This level part separates a toy vacuum truck's fan from the air room below it, and carries the motor unit (about 25 g) and a dust screen. x is from the truck's middle, y back from its front face, in mm. Sheets are 1.85 to 2.15 thick, slots 2.2 wide.
- Side walls: inner faces at x ±34.5, 8.3 slots at y 37.5.
- Inner front wall: rear face at y 6, 12.3 slot at x 0.
- Cab back stands on the part, y 52.5 to 54.5.
- Screen, 4.3 thick: front face at y 61.5, 8.3 slots at x ±23. Between it and the cab back, 1.2 l/s must pass down.
- Motor bracket: 8 mm tabs come down at (±27.5, 22).
- Fan: axis at y 29, vanes from radius 7 to 20, running 1.2 above. It draws 1.8 l/s from below.
- Screws: 2 × 6.
- Yearly need: 20,000.

The shelf is also the fan's cover, so it must be flat and closed except for the eye. I laser-cut it from 2 mm plywood.

The eye is 25 mm across. It passes 1.8 l/s at 3.7 m/s and leaves the outer 7.5 mm of each vane covered, where the pressure builds up.

The plate ends under the cab back. Only two arms, each 12 mm wide, cross the 7 mm gap to the screen. That leaves 45 × 7 = 315 mm² for the air coming down, at 3.8 m/s.

Each arm ends in a tab 3.7 mm long. It reaches into the screen's rear sheet and stops 0.6 mm short of the far face of a nominal stack. Two 1.85 mm sheets and the 0.3 mm net between them make only 4.0 mm: a 4 mm tab would then be flush, and the screw's head wouldn't clamp them. The 3.7 mm tab still ends 0.3 mm under the face of that thinnest stack. Tabs at both sides and a 12 mm one in front fill the walls' slots, each slit 1.3 mm wide for a screw. Two slots take the motor bracket.

CAD program (build123d, mm):

```python
"""Fan shelf. The lower shelf: it closes the fan's open side, its round opening is the fan's eye, and its two arms carry the screen."""

from build123d import *

T = 2
TAB = 8
FRONT_TAB = 12
TAB_UNDER = 0.3            # the tab ends under the face, so that the head clamps the thinnest single sheet too
TAB_LEAD = 0.6             # its corners are cut off, to find the slot
SLOT_PLAY, END_PLAY = 0.2, 0.3
SLIT_W, SLIT_ROOM = 1.3, 0.6
LONG = 6
INNER = 69
CAB_Y = 52.5
ROOF_TAB_Y = SHELF_TAB_Y = 37.5
EYE_D = 25
FAN_Y = 29
CRADLE_IN = 6
CRADLE_Y = FAN_Y - CRADLE_IN - T / 2
ARCH_W, LEG_W = 45, 10
LEG_X = (ARCH_W + LEG_W) / 2
PLENUM_Y = 2 * T
SCREEN_GAP = 7
FRAME_Y = CAB_Y + T + SCREEN_GAP
ARM_X, ARM_W = 23, 12
SCREEN_T = 0.3
ABOVE = (Align.CENTER, Align.MIN)
AHEAD = (Align.MIN, Align.CENTER)


def tab(x, y, way, length=TAB, screw=LONG, through=T, under=TAB_UNDER):
    """A tab on the open sketch's edge at x, y, pointing the way given in degrees, slit for its screw."""
    with Locations(Location((x, y), way)):
        tip, half = through - under, length / 2
        Polygon((0, -half), (tip - TAB_LEAD, -half), (tip, TAB_LEAD - half), (tip, half - TAB_LEAD), (tip - TAB_LEAD, half), (0, half), align=None)
        with Locations((through - screw - SLIT_ROOM, 0)):
            Rectangle(screw + SLIT_ROOM, SLIT_W, align=AHEAD, mode=Mode.SUBTRACT)


def slots(places, way, length=TAB):
    """Slots for tabs in the open sketch, lying along the way given in degrees."""
    with Locations(*places):
        Rectangle(length + END_PLAY, T + SLOT_PLAY, rotation=way, mode=Mode.SUBTRACT)


def both(x, y):
    return [(-x, y), (x, y)]


front = PLENUM_Y + T
with BuildPart() as part:
    with BuildSketch():
        with Locations((0, front)):
            Rectangle(INNER, CAB_Y + T - front, align=ABOVE)
        with Locations(*both(ARM_X, CAB_Y + T)):
            Rectangle(ARM_W, SCREEN_GAP, align=ABOVE)
        tab(INNER / 2, SHELF_TAB_Y, 0)
        tab(-INNER / 2, SHELF_TAB_Y, 180)
        tab(0, front, -90, FRONT_TAB)
        for x, y in both(ARM_X, FRAME_Y):
            tab(x, y, 90, through=2 * T + SCREEN_T, under=2 * TAB_UNDER)    # both of the screen's sheets may be thin
        with Locations((0, FAN_Y)):
            Circle(EYE_D / 2, mode=Mode.SUBTRACT)
        slots(both(LEG_X, CRADLE_Y), 0)
    extrude(amount=T)

result = part.part
```
